Position switches slide along a rail beside the barrel of an air cylinder and are clamped where the fitter wants them.

1. Two posts carry it, 115 mm apart, each with a flat top and an M4 thread. Their hexagons are 13 mm across flats, at any angle.
2. The rail's axis lies 2 mm above the post tops.
3. The barrel's surface is 5.5 mm below the post tops. The cylinder's front cover, which reaches 19 mm inward from the front post's centre, is 4.5 mm below them. Keep 2 mm clear of both.
4. The switch brackets hook round it with a 9.2 mm bore, need 0.2 mm of play, and must also be able to turn about it.
5. M4 cap screws with spring washers hold it down.
6. At most 10 mm beyond each post's centre.
7. Welding spatter; 4,000 a year.

The brackets slide and turn, so the rail is round. Bright bar is already 9 mm and smooth, which leaves sawing, four flats and two holes. Its underside clears the barrel by 3 mm, and the front cover by just the 2 mm asked for.

Each end is milled flat on both sides to 4 mm thick. The lower flat rests on the post and puts the axis 2 mm above it; the upper one seats the spring washer. With both sides alike, the rail goes on either way up.

The flats reach 8 mm inward from each screw. A 13 mm hexagon has corners at 7.5 mm, so they clear however tight the post comes. Each flat then runs out at 45°.

The 4.5 mm holes give an M4 screw some play for the distance between the posts. The ends run 6 mm past the holes, 127 mm in all. Free-cutting steel machines quickly, and zinc keeps rust off.

The model, in build123d:

```python
"""Rail. Its origin is the middle; a flat on both sides of each end."""

from build123d import *

FRONT_PORT_X = 30
REAR_PORT_X = 145
RAIL_D = 9
RAIL_END = 6
RAIL_T = 4
RAIL_FLAT_L = 14
RAIL_HOLE = 4.5


def polygon(points, plane=Plane.XY):
    """A flat face through these corners."""
    return plane * Face(Wire.make_polygon([(a, b, 0) for a, b in points]))


RAIL_SPAN = REAR_PORT_X - FRONT_PORT_X

half, r = RAIL_SPAN / 2 + RAIL_END, RAIL_D / 2
with BuildPart() as rail:
    Cylinder(r, 2 * half, rotation=(0, 90, 0))
    for end in (1, -1):
        for side in (1, -1):
            flat = [(half + 1, RAIL_T / 2), (half - RAIL_FLAT_L, RAIL_T / 2), (half - RAIL_FLAT_L - r, RAIL_T / 2 + r), (half + 1, RAIL_T / 2 + r)]
            extrude(polygon([(end * x, side * z) for x, z in flat], Plane.XZ), amount=RAIL_D, both=True, mode=Mode.SUBTRACT)
    with GridLocations(RAIL_SPAN, 1, 2, 1):
        Cylinder(RAIL_HOLE / 2, RAIL_D, mode=Mode.SUBTRACT)

result = rail.part
```
